A sprung plunger presses a rotating bronze ring against its electrical contact. Heights are from the underside of the plastic guide it runs in.

- Guide: 4.5 mm bore, widened to 5.3 mm below height 1.0. The step is there to keep the plunger in.
- Ring: a flat track floor at height 4.5, moving sideways at up to 4.5 rpm on a 50 mm radius. With wear it rises to 5.3, and the plunger must follow that far and no further.
- Once a turn the ring's gap passes. Before it the track floor slopes up and away from the plunger, from height 4.5 to 5.5 over 7 mm, and after it a like ramp returns.
- Spring: 2.8 mm outside, 8 mm free length, 2.0 N/mm, standing at height -2.0 in a 6 mm pocket. It should press with 4.5 to 5.5 N on an unworn ring.
- Quantity: 1,200 a year.

This is a small round cup, turned from 303 stainless bar and tumbled. The outside is 4.4 mm, 0.1 mm under the guide's bore. A 3 mm bore takes the spring and leaves a 0.7 mm wall.

The crown is 0.9 mm thick, so the spring's top sits at height 3.6. Its length is then 5.6 mm, and 2.4 mm of compression gives 4.8 N.

A flange 5.2 mm across and 0.8 mm thick has its top at height 0.2 on an unworn ring. It meets the guide's step after 0.8 mm, which is just the travel asked for. The plunger is 5.1 mm long overall.

The top is flat, to spread the load on the bronze, with a 0.3 mm chamfer for the returning ramp.

CAD program (FreeCAD, mm):

```python
"""Plunger, crown up. Z = 0 is the flange's underside, at height -0.6 on an unworn ring.

RING_Z and PLUNGER_SEAT_Z are measured from a plane at height 10.
"""

import FreeCAD as App
import Part
from FreeCAD import Vector

LEAD_IN = 0.3
RING_Z = -8
TRACK_DEPTH = 2.5
PLUNGER_D = 4.4
PLUNGER_BORE = 3
PLUNGER_CROWN = 0.9
PLUNGER_FLANGE = (5.2, 0.8)
PLUNGER_SEAT_Z = -10.6

r, b, (flange, t), top, e = PLUNGER_D / 2, PLUNGER_BORE / 2, PLUNGER_FLANGE, RING_Z + TRACK_DEPTH - PLUNGER_SEAT_Z, LEAD_IN
part = Part.makeCylinder(flange / 2, t).multiFuse([
    Part.makeCylinder(r, top - e),
    Part.makeCone(r, r - e, e, Vector(0, 0, top - e)),
])
part = part.cut(Part.makeCylinder(b, top - PLUNGER_CROWN))

result = part.removeSplitter()
Part.show(result)
```
